For the journey to the customer, a robot's welding-wire conduit is tied to a long support on the transport bracket.

- The support lies on the upper edges of two upright plates, each 10 mm thick. Their middles are 540 mm apart.
- Each plate has an M5 thread in its edge, 12 mm deep, on the line between them.
- The conduit is 14 mm in diameter and light. Fitters will also grab the support: allow 500 N anywhere along it.
- It should offer at least 700 mm of length, and nothing on top may cut the conduit.
- 300 a year, at the lowest cost that does the job.

A stock section does this without bending or welding. The rail is 40 × 12 mm flat bar in S235, sawn to 755 mm, drilled, and painted black.

It overhangs the plates by 111 mm at one end and 94 mm at the other. A 500 N pull at mid-span gives 500 × 540 / 4 = 67,500 N mm. Over a section modulus of 40 × 12² / 6 = 960 mm³ that is 70 MPa. The same load on the longer end gives 500 × 111 / 745 = 74 MPa at the weakened screw hole. Both are well below yield.

The 12 mm thickness also hides the screws. Each 5.5 mm hole has a counterbore of 10 × 6 mm, so the M5 heads lie below the surface and can't rub the conduit. 6 mm of steel remains under each head, and a 16 mm screw reaches 10 mm into the plate. All edges are broken.

The model, in CadQuery:

```python
"""Conduit rail."""

import cadquery as cq

BRACKET_X = (-166, 388)
GUSSET_T = 10
GUSSET_XS = (BRACKET_X[0] + 2, BRACKET_X[1] - 2 - GUSSET_T)
RAIL_X, RAIL_W, RAIL_T = (-275, 480), 40, 12

RAIL_HOLES = [(x + GUSSET_T / 2, 0) for x in GUSSET_XS]

rail = (
    cq.Workplane("XY", origin=(RAIL_X[0], 0, 0))
    .box(RAIL_X[1] - RAIL_X[0], RAIL_W, RAIL_T, centered=(False, True, False))
    .faces(">Z")
    .workplane(origin=(0, 0, RAIL_T))
    .pushPoints(RAIL_HOLES)
    .cboreHole(5.5, 10, 6)
)

result = rail
```
